This cover closes the battery bay in the belly of a toy puppy. Children handle the toy, and adults change the cells. Coordinates in mm: x to the tail, y from the middle, z up.

- Opening: x 2.5 to 64, y ±17.3, in a belly wall 1.8 thick.
- The belly's skin on the middle line: z 31.5 at x 12, 34 at x 28, 32 at x 44, 32.5 at x 58; it rises to between 37 and 43 along the opening's sides. The cover continues it.
- Three AAA cells lie along x at y 0 and ±10.7, undersides at z 40.8, between x 14 and 58.
- Ledges of the body run along both sides, undersides at z 42.1, inner edges at y ±16.2.
- A 5 mm boss with a pilot for a 2.2 screw points down at x 7.4, y 0, ending at z 35.9.
- It opens only with a tool, and nothing comes loose.
- In a drop the cells push it outward with 100 N at mid-length.
- 100,000 a year.

The door has to look like belly and hold 100 N from inside. I cut its shape from the belly's own surface, 1.8 mm thick with a 0.2 mm gap all round, and mould it in ABS.

One screw is enough if the other end hooks in. The hook is 10 mm wide and lies 1.8 mm over the opening's rear edge. It takes about 50 N. The belly climbs at about 43° there and the hook with it, so the belly pushes square to the slope with 50/cos 43° = 68 N, and the root, 1.6 mm high, is only 1.1 mm thick square to the hook: 10 × 1.1²/6 = 2.0 mm³. At the opening's edge, 0.3 mm out along the slope, that gives 68 × 0.3/2.0 = 10 MPa, but at the very tip, 2.7 mm out, 68 × 2.7/2.0 = 92 MPa, over twice the 40 MPa or so that ABS bears. As drawn, the hook lies along the belly and can be loaded out there, so it is too weak. Before the mould is made, the underside of its tip must be raised by 0.5 mm, which leaves the tip 0.6 mm high, so that it bears at the opening's edge. The top must stay where it is, as a tube for one of the body's screws lies only about 0.3 mm above it. The screw takes the other 50 N.

The screw's head sits in a 4.5 mm well. Behind the 1.3 mm floor a recess takes a small retaining washer, so the screw stays in the door.

Two cross ribs end at z 40.6, just under the cells, and keep them up in their bay. Four feet stand 0.1 mm under the body's ledges, so a thumb can't push the door in. I estimate that the whole door, once the underside of the hook's tip is raised, bears 110 N, so the drop needs an early test.

CAD program (CadQuery, mm):

```python
"""Battery door."""

import math
import cadquery as cq

LEFT, RIGHT = -1, 1
DRAFT = 1
CLEAR_D = 2.4
WELL_D = 4.5
WELL_TUBE_D = 6.4
WELL_FLOOR = 1.3
RIB = 1.1
SHELL_WALL = 1.8
TORSO_ROWS = [(-18.5, 58, 58, 0), (-13, 42, 74, 18), (-2, 33.5, 83, 25.5), (12, 31.5, 83, 26), (28, 34, 79, 24.5),
              (44, 32, 79.5, 26), (58, 32.5, 80, 25.5), (69, 41.5, 75.5, 19), (77.5, 57, 57, 0)]
TORSO_FULLNESS = 2.2
CELL_LENGTH = 44.3
TRAY_X = (10.5, 61.5)
TRAY_RIM = 43.4
LEDGE_THICKNESS = 1.3
CELL_FLOOR = 40.6
DOOR_X = (2.5, 64)
DOOR_HALF = 17.3
DOOR_GAP = 0.2
HOOK_HALF = 5
DOOR_SCREW = (7.4, 0, 34.2)
DOOR_WASHER = (4.6, 0.4)


def sin(degrees):
    return math.sin(math.radians(degrees))


def cos(degrees):
    return math.cos(math.radians(degrees))


def tan(degrees):
    return math.tan(math.radians(degrees))


def spline(rows, knots):
    """A smooth function through rows of numbers, one row at each knot."""
    count, width = len(rows), range(len(rows[0]))
    steps = [b - a for a, b in zip(knots, knots[1:])]
    bend = [[0.0 for _ in width] for _ in rows]
    for _ in range(40):
        for i in range(1, count - 1):
            a, b, j = steps[i - 1], steps[i], i + 1
            bend[i] = [(6 * ((rows[j][k] - rows[i][k]) / b - (rows[i][k] - rows[i - 1][k]) / a) - a * bend[i - 1][k] - b * bend[j][k]) / (2 * (a + b)) for k in width]

    def at(t):
        i = min(max(sum(knot <= t for knot in knots) - 1, 0), len(steps) - 1)
        u, j = (t - knots[i]) / steps[i], i + 1
        return [(1 - u) * rows[i][k] + u * rows[j][k] + steps[i] ** 2 / 6 * (((1 - u) ** 3 - 1 + u) * bend[i][k] + (u ** 3 - u) * bend[j][k]) for k in width]
    return at


def skin(rings):
    """A smooth solid through rings of points; the first and the last are flat."""
    return cq.Solid.makeLoft([
        cq.Wire.assembleEdges([cq.Edge.makeSpline(ring, periodic=True, parameters=list(range(len(ring) + 1)))])
        for ring in rings
    ])


def inset(rings, wall):
    """The rings, moved inward by a wall's thickness."""
    normals = [[(rings[min(i + 1, len(rings) - 1)][j] - rings[max(i - 1, 0)][j]).cross(ring[(j + 1) % len(ring)] - ring[j - 1]).normalized()
                for j in range(len(ring))] for i, ring in enumerate(rings)]
    waist = len(rings) // 2
    way = -math.copysign(wall, normals[waist][0].dot(rings[waist][0] - middle(rings[waist])))
    return [[p + n * way for p, n in zip(*pair)] for pair in zip(rings, normals)]


def middle(ring):
    return sum(ring, cq.Vector()) * (1 / len(ring))


def flattened(ring):
    """The ring, pressed flat square to X."""
    x = middle(ring).x
    return [cq.Vector(x, p.y, p.z) for p in ring]


def rod(root, tip, d, draft=DRAFT):
    """A round post or core pin along Z over the screw, d across at its tip and wider toward its root."""
    x, y, z = DOOR_SCREW
    base, up, height = cq.Vector(x, y, z + root), cq.Vector(0, 0, 1), tip - root
    if draft:
        return cq.Solid.makeCone(d / 2 + height * tan(draft), d / 2, height, base, up)
    return cq.Solid.makeCylinder(d / 2, height, base, up)


def slab(x, y, length, width, root, tip):
    """An upright rib with this size at its tip and wider toward its root."""
    growth = 2 * (tip - root) * tan(DRAFT)
    return (
        cq.Workplane("XY", origin=(x, y, root))
        .rect(length + growth, width + growth)
        .workplane(offset=tip - root)
        .rect(length, width)
        .loft(ruled=True)
    )


def torso_rings(wall=0.0, count=26, around=24):
    """Rings of the torso's closed body along X."""
    knots = [row[0] for row in TORSO_ROWS]
    shape = spline([((z0 + z1) / 2, ((z1 - z0) / 2) ** 2, half ** 2) for _, z0, z1, half in TORSO_ROWS], knots)
    n = TORSO_FULLNESS
    rings = []
    for i in range(count):
        x = knots[0] + (knots[-1] - knots[0]) * (1 - cos(1.5 + 177 * i / (count - 1))) / 2
        z, *squares = shape(x)
        high, wide = (math.sqrt(max(s, 0.1)) for s in squares)
        ring = []
        for angle in (360 * k / around - 90 for k in range(around)):
            r = (abs(cos(angle)) ** n + abs(sin(angle)) ** n) ** (-1 / n)
            ring.append(cq.Vector(x, wide * r * sin(angle), z + high * r * cos(angle)))
        rings.append(ring)
    if wall:
        rings = inset(rings, wall)
        for end, near in ((0, 1), (-1, -2)):
            rings[end] = flattened([middle(rings[end]) + (p - middle(rings[near])) * 0.3 for p in rings[near]])
    return rings


def torso_form(wall=0.0):
    return skin(torso_rings(wall))


SKIN_DEPTH = 0.4  # ribs and bosses end this far under a shell's skin
CELL_X = (sum(TRAY_X) - CELL_LENGTH) / 2

inside = torso_form(SHELL_WALL)
under_skin = torso_form(SKIN_DEPTH)


def belly(x, y):
    """The height of the belly's inside."""
    line = cq.Edge.makeLine(cq.Vector(x, y, 55), cq.Vector(x, y, 20))
    return min(vertex.Z for vertex in line.intersect(inside).Vertices())


end = DOOR_X[1] - DOOR_GAP
hook = [(x, belly(x, HOOK_HALF) + lift) for x, lift in ((end - 4, -1), (end, -1), (end, 0.1), (end + 2, 0.1), (end + 2, 1.2), (end, 1.7), (end - 4, 1))]

door_block = cq.Workplane("XY", origin=(DOOR_X[0] + DOOR_GAP, 0, 25)).box(
    DOOR_X[1] - DOOR_X[0] - 2 * DOOR_GAP, 2 * (DOOR_HALF - DOOR_GAP), TRAY_RIM - 25, centered=(False, True, False)
)
door = cq.Workplane(obj=torso_form()).intersect(door_block).cut(cq.Workplane(obj=inside))

# ribs that hold the cells up, feet that stand under the torso's ledges, the screw's seat and the hook
rows, edge = (CELL_X + 6, CELL_X + CELL_LENGTH - 8), DOOR_HALF - DOOR_GAP - 0.15
ribs = [slab(x, 0, RIB, 26, 28, CELL_FLOOR) for x in rows]
ribs += [slab(x, side * (edge - 0.5), 8, 1, 34, TRAY_RIM - LEDGE_THICKNESS - 0.1) for x in rows for side in (LEFT, RIGHT)]
seat = cq.Workplane(obj=rod(-6, WELL_FLOOR + DOOR_WASHER[1], WELL_TUBE_D))
for feature in [*ribs, seat]:
    door = door.union(feature.intersect(cq.Workplane(obj=under_skin)))
door = door.union(cq.Workplane("XZ", origin=(0, HOOK_HALF, 0)).polyline(hook).close().extrude(2 * HOOK_HALF))

# the screw's well, its clearance hole and the washer's recess
door = (
    door
    .cut(cq.Workplane(obj=rod(-6, 0, WELL_D)))
    .cut(cq.Workplane(obj=rod(-1, 2, CLEAR_D, 0)))
    .cut(cq.Workplane(obj=rod(WELL_FLOOR, 2, DOOR_WASHER[0] + 0.2, 0)))
)

result = cq.Workplane(obj=max(door.solids().vals(), key=lambda solid: solid.Volume()))
```
